Job: carry a live terminal plate on a column of parts around a tie rod, and insulate it from the metal below. Datum: the column's axis and the underside of the plate.

- The plate is 3.04 mm thick with a 25.5 mm hole, and must be centred. Above it lies another insulator with a recess 25.5 mm across and 4 mm deep.
- The part below begins 20 mm under the datum. It is a steel washer of 30 mm outside diameter or, in some places, a second live plate through which a 20 mm spigot stands up 3 mm.
- A 14.5 mm sleeve runs through the middle.
- Clamp force along the axis is 2.5 kN.
- At least 20 mm of surface path from plate to washer, in dusty air, close to coils at 400 °C.
- Room: 54 mm across.
- Yearly number: 20,000.

Hot, live and always in compression: that suits steatite. At 20,000 a year it is die-pressed along its axis, glazed and fired. The bead is widest near mid-height, so both halves of the die draw off it.

The spigot is 24.5 mm across and 6 mm high. It passes through the plate and 3 mm into the 4 mm recess above, so the flat faces carry the load and the spigot only centres. Pressure on the lower face, between the 30 mm washer and the recess, is 2,500 / 360 = 7 MPa.

That recess, 21 mm across and 4 mm deep, accepts the 20 mm spigot where there is one, so a single shape serves every place. The bore is 16 mm, loose on the sleeve to allow for firing scatter.

Outside, the profile swells from a 37 mm neck to 46 mm and falls to a 33 mm face. The way over it is about 26 mm, against the 20 asked.

The model, in CadQuery:

```python
"""Bushing. Ceramic bead with its neck on a terminal plate at z = 0. Drawn upside down: +z points down the column."""

import cadquery as cq

BUSH_D, BUSH_H, BUSH_NECK_D, BUSH_NECK_H, BUSH_FACE_D = 46, 20, 37, 2.5, 33
BUSH_BORE, SPIGOT_D, SPIGOT_H, BUSH_CHAMFER = 16, 24.5, 6, 0.5
RECESS_D = 25.5
RECESS_H = 4
CABLE_HOLE = 21
spigot = True

neck, face = (BUSH_NECK_D / 2, BUSH_NECK_H), (BUSH_FACE_D / 2, BUSH_H)
bushing = (
    cq.Workplane("XZ")
    .moveTo(*face)
    .lineTo(0, BUSH_H)
    .lineTo(0, 0)
    .lineTo(BUSH_NECK_D / 2, 0)
    .lineTo(*neck)
    .threePointArc((BUSH_D / 2, BUSH_H / 2), face)
    .close()
    .revolve(360, (0, 0, 0), (0, 1, 0))
)

if spigot:
    bushing = bushing.union(cq.Workplane("XY").circle(SPIGOT_D / 2).extrude(-SPIGOT_H))
    bushing = bushing.faces(">Z").workplane(origin=(0, 0, 0)).hole(CABLE_HOLE, RECESS_H)
else:
    bushing = bushing.cut(cq.Workplane("XY").circle(RECESS_D / 2).extrude(RECESS_H))

bushing = bushing.faces(">Z").workplane(origin=(0, 0, 0)).hole(BUSH_BORE)
bushing = bushing.faces("<Z").edges().chamfer(BUSH_CHAMFER)

result = bushing
```
